Behind a robot's pedestal, one part has to hold up the base motor and also anchor the pin that stops the arm from turning too far on the pedestal. 400 a year.

Datums: the pedestal's flat rear face, the centre plane, and the top of the motor's mount.
- Pedestal: two M8 threads, 34 mm each side of centre, 8 mm above the mount's top.
- Mount: hangs underneath by two M6 screws from above, 19 mm each side, 44 mm behind the face. It must slide 2 mm back and 3 mm forward to set the belt.
- Stop pin: 14 mm diameter, on centre, 29 mm behind the face, held down by an M5 screw. It takes 1670 N sideways, 32.5 mm above the mount's top, and more in a crash.
- The motor's 35 W must flow into the pedestal.
- Room: 72 mm back, 92 mm wide, 17 mm up.

Heat and the stop both ask for a solid block, so I saw it from flat bar, 55 × 84 × 15 mm, and mill it from two sides. Even over its full length it carries the heat at 0.055 / (130 × 0.084 × 0.015) = 0.34 K/W, a rise of 12 K at 35 W.

The 15 mm is split by the stop pin: 11 mm of fitted bore to hold it upright and 4 mm of M5 thread below. The side load tilts the pin in that bore and presses its ends at about 150 MPa. A crash gives several times that, so I take 7075.

The M8 screws run lengthwise through the whole block, which clamps its end flat to the pedestal. The mount's screws stand in slots 5 mm longer than they are wide, sunk 9 mm so that their heads stay low. The faces stay bare for the heat.

The part in build123d (millimetres):

```python
"""J1 bracket, drawn where it sits on the pedestal.

The origin is on the axis about which the arm turns, level with the pedestal's sole.
The pedestal's rear face is at x = -65, the centre plane at y = 0, and the top of the motor's mount at z = 147.
"""

import math
from collections import namedtuple
from functools import cache
from build123d import *

LEAD_IN = 0.5
PEDESTAL_BACK = -65
PITCH = {2: 0.4, 3: 0.5, 4: 0.7, 5: 0.8, 6: 1.0, 8: 1.25}
CLEAR = {3: 3.4, 4: 4.5, 5: 5.5, 6: 6.6, 8: 9}
Belt = namedtuple("Belt", "teeth centres width rim")
BELTS = {"J1": Belt(56, 75, 9, 1), "J2": Belt(48, 117, 9, 1), "J3": Belt(40, 165, 9, 1), "J4": Belt(36, 57, 6, 1), "J5": Belt(30, 114, 6, 0.8)}
J1_MOTOR = (-BELTS["J1"].centres, 0)
J1_MOTOR_FACE = 117
PLATE_SCREWS = {"J1": [(-34, -19), (-34, 19)], "J2": [(-38, -20), (-38, 20), (10, 38)], "J3": [(31, 22), (-22, 31), (22, -31)],
                "J4": [(-24, 0), (24, 0)], "J5": [(0, -27), (0, 27), (-27, 0)]}
SLIDE = 2
MOUNT = (70, 84, 30)  # length, width, height
J1_SLACKEN = 3
BRACKET = (55, 84, 15)
BRACKET_UNDER = J1_MOTOR_FACE + MOUNT[2]
BRACKET_SCREWS = [(-34, 155), (34, 155)]
STOP_X = -94
STOP_D = 14
STOP_DEPTH = 11


def chain(circles, grow=0.0):
    """A face whose edge runs anticlockwise round the circles (u, v, radius) and along their tangents."""
    circles = [(u, v, r + grow) for u, v, r in circles]
    headings = []
    for (u0, v0, r0), (u1, v1, r1) in zip(circles, circles[1:] + circles[:1]):
        sine = (r1 - r0) / math.hypot(u1 - u0, v1 - v0)
        headings.append(math.atan2(v1 - v0, u1 - u0) - math.asin(sine if abs(sine) < 1 - 1e-9 else round(sine)))
    edges = []
    for k, circle in enumerate(circles):
        on = lambda c, a: Vector(c[0] + c[2] * math.sin(a), c[1] - c[2] * math.cos(a))
        come, go = headings[k - 1], headings[k]
        turn = (go - come) % math.tau if circle[2] > 0 else -((come - go) % math.tau)
        edges.append(Edge.make_three_point_arc(on(circle, come), on(circle, come + turn / 2), on(circle, go)))
        start, end = on(circle, go), on(circles[(k + 1) % len(circles)], go)
        if (end - start).length > 1e-4:
            edges.append(Edge.make_line(start, end))
    return Face(Wire(edges))


def outline(circles, grow=0.0):
    if len(circles) > 1:
        return chain(circles, grow)
    u, v, radius = circles[0]
    return Face(Wire(Edge.make_circle(radius + grow, Plane((u, v, 0)))))


def ring_of(count, diameter, centre=(0, 0), start=0):
    turns = [math.radians(start + 360 * k / count) for k in range(count)]
    return [(centre[0] + diameter / 2 * math.cos(a), centre[1] + diameter / 2 * math.sin(a)) for a in turns]


def polar(radius, turn, centre=(0, 0)):
    return ring_of(1, 2 * radius, centre, turn)[0]


SIDE = Plane((0, 0, 0), (1, 0, 0), (0, -1, 0))  # u = x, v = z
END = Plane((0, 0, 0), (0, 1, 0), (1, 0, 0))  # u = y, v = z


def rod(plane, at, diameter, h0, h1):
    return Solid.make_cylinder(diameter / 2, abs(h1 - h0), Plane(plane.from_local_coords((*at, min(h0, h1))), plane.x_dir, plane.z_dir))


def turned(profile, plane=Plane.XY):
    """A solid of revolution from (radius, height) corners."""
    return plane * Solid.revolve(Face(Wire.make_polygon([(r, 0, h) for r, h in profile])), 360, Axis.Z)


def shifted(items, by):
    return [(item[0] + by[0], item[1] + by[1], *item[2:]) for item in items]


def arc_slot(plane, at, radius, width, start, end, h0, h1):
    """A slot with round ends along an arc, or a ring if the arc closes."""
    if end - start >= 360:
        return rod(plane, at, 2 * radius + width, h0, h1) - rod(plane, at, 2 * radius - width, h0, h1)
    path = Edge.make_three_point_arc(*[polar(radius, turn, at) for turn in (start, (start + end) / 2, end)])
    return Solid.extrude(plane.offset(h0) * Face(Wire([path]).offset_2d(width / 2)), plane.z_dir * (h1 - h0))


def prism(plane, circles, h0, h1, grow=0.0):
    return Solid.extrude(plane.offset(h0) * outline(circles, grow), plane.z_dir * (h1 - h0))


Flat = namedtuple("Flat", "name area top level")  # area: u0, u1, v0, v1
Pocket = namedtuple("Pocket", "name shape top floor cored", defaults=(False,))
Track = namedtuple("Track", "name at radius width start end top floor")
Bore = namedtuple("Bore", "name at d top floor cored fit", defaults=(0, False))  # a fit is H7 and has a lead-in
Sunk = namedtuple("Sunk", "name points d top floor")
Drilled = namedtuple("Drilled", "name points d top floor fit", defaults=(False,))
Reamed = namedtuple("Reamed", "name points d top depth")  # blind
TAP_RUNOUT = 3  # pitches of drilled hole under a thread
Tapped = namedtuple("Tapped", "name points size top depth through runout", defaults=(False, TAP_RUNOUT))
Backface = namedtuple("Backface", "name points d level width hole")  # a seat that looks away from the spindle
PLANES = {"X": (END, 1), "Y": (SIDE, -1), "Z": (Plane.XY, 1)}
REAM_STOCK, REAM_RUNOUT = 0.2, 0.7


def removed(side, cut):
    """The solids that one feature takes away."""
    plane, sense = PLANES[side[1]]
    out = sense * (1 if side[0] == "+" else -1)
    spun = lambda at, profile: turned([(r, out * h) for r, h in profile], Plane(plane.from_local_coords((*at, 0)), plane.x_dir, plane.z_dir))
    high = lambda level: level * sense * out
    if isinstance(cut, Flat):
        u0, u1, v0, v1 = cut.area
        return [Solid.extrude(plane.offset(sense * cut.level) * Face(Wire.make_polygon([(u0, v0), (u1, v0), (u1, v1), (u0, v1)])), plane.z_dir * (sense * (cut.top - cut.level) + out))]
    if isinstance(cut, Pocket):
        return [prism(plane, cut.shape, sense * cut.floor, sense * cut.top + out * 0.5)]
    if isinstance(cut, Track):
        return [arc_slot(plane, cut.at, cut.radius, cut.width, cut.start, cut.end, sense * cut.floor, sense * cut.top + out * 0.5)]
    if isinstance(cut, Backface):
        return [rod(plane, at, cut.d, sense * cut.level, sense * cut.level - out * cut.width) for at in cut.points]
    top = high(cut.top)
    if isinstance(cut, (Tapped, Reamed)):
        size, stock, runout = (cut.d, REAM_STOCK, REAM_RUNOUT) if isinstance(cut, Reamed) else (cut.size, PITCH[cut.size], cut.runout * PITCH[cut.size])
        r, core, end = size / 2, (size - stock) / 2, top - cut.depth
        tip = end - runout
        below = [(r, end - 0.2), (0, end - 0.2)] if isinstance(cut, Tapped) and cut.through else [(r, end), (core, end), (core, tip), (0, tip - core * math.tan(math.radians(20)))]
        return [spun(at, [(0, top + 0.2), (r, top + 0.2), *below]) for at in cut.points]
    r, floor = cut.d / 2, high(cut.floor)
    mouth = [(r + LEAD_IN + 0.2, top + 0.2), (r, top - LEAD_IN)] if isinstance(cut, Bore) and cut.fit else [(r, top + 0.2)]
    return [spun(at, [(0, top + 0.2), *mouth, (r, floor), (0, floor)]) for at in ([cut.at] if isinstance(cut, Bore) else cut.points)]


def machine(sides):
    """Cuts the features out of the part that is being built: faces and seats first, then the holes."""
    features = [(side, cut) for side, cuts in sides.items() for cut in cuts]
    for kinds in ((Flat,), (Pocket, Bore, Sunk, Backface), (Track, Drilled, Reamed, Tapped)):
        tools = [solid for side, cut in features if isinstance(cut, kinds) for solid in removed(side, cut)]
        if tools:
            add(tools, mode=Mode.SUBTRACT)


MOUNT_SCREWS = shifted(PLATE_SCREWS["J1"], J1_MOTOR)
BRACKET_BACK, BRACKET_TOP = PEDESTAL_BACK - BRACKET[0], BRACKET_UNDER + BRACKET[2]
BRACKET_SEAT = BRACKET_UNDER + 6  # of the mount's screws


def mount_slots(width):
    return [[(x - SLIDE, y, width / 2), (x + J1_SLACKEN, y, width / 2)] for x, y in MOUNT_SCREWS]


BRACKET_CUTS = {
    "-X": [Drilled("bracket screws", BRACKET_SCREWS, 8.4, BRACKET_BACK, PEDESTAL_BACK + 0.5)],
    "+Z": [*[Pocket("room for a screw", slot, BRACKET_TOP, BRACKET_SEAT) for slot in mount_slots(12.6)],
           *[Pocket("slot for a screw", slot, BRACKET_SEAT, BRACKET_UNDER - 0.3) for slot in mount_slots(CLEAR[6])],
           Bore("seat of the J1 stop", (STOP_X, 0), STOP_D, BRACKET_TOP, BRACKET_TOP - STOP_DEPTH, 0, True),
           Tapped("stop screw", [(STOP_X, 0)], 5, BRACKET_TOP - STOP_DEPTH, BRACKET[2] - STOP_DEPTH, True)]}


@cache
def make_j1_bracket():
    with BuildPart() as bracket:
        with Locations((PEDESTAL_BACK, 0, BRACKET_UNDER)):
            Box(*BRACKET, align=(Align.MAX, Align.CENTER, Align.MIN))
        machine(BRACKET_CUTS)
    return bracket.part


result = make_j1_bracket()
```
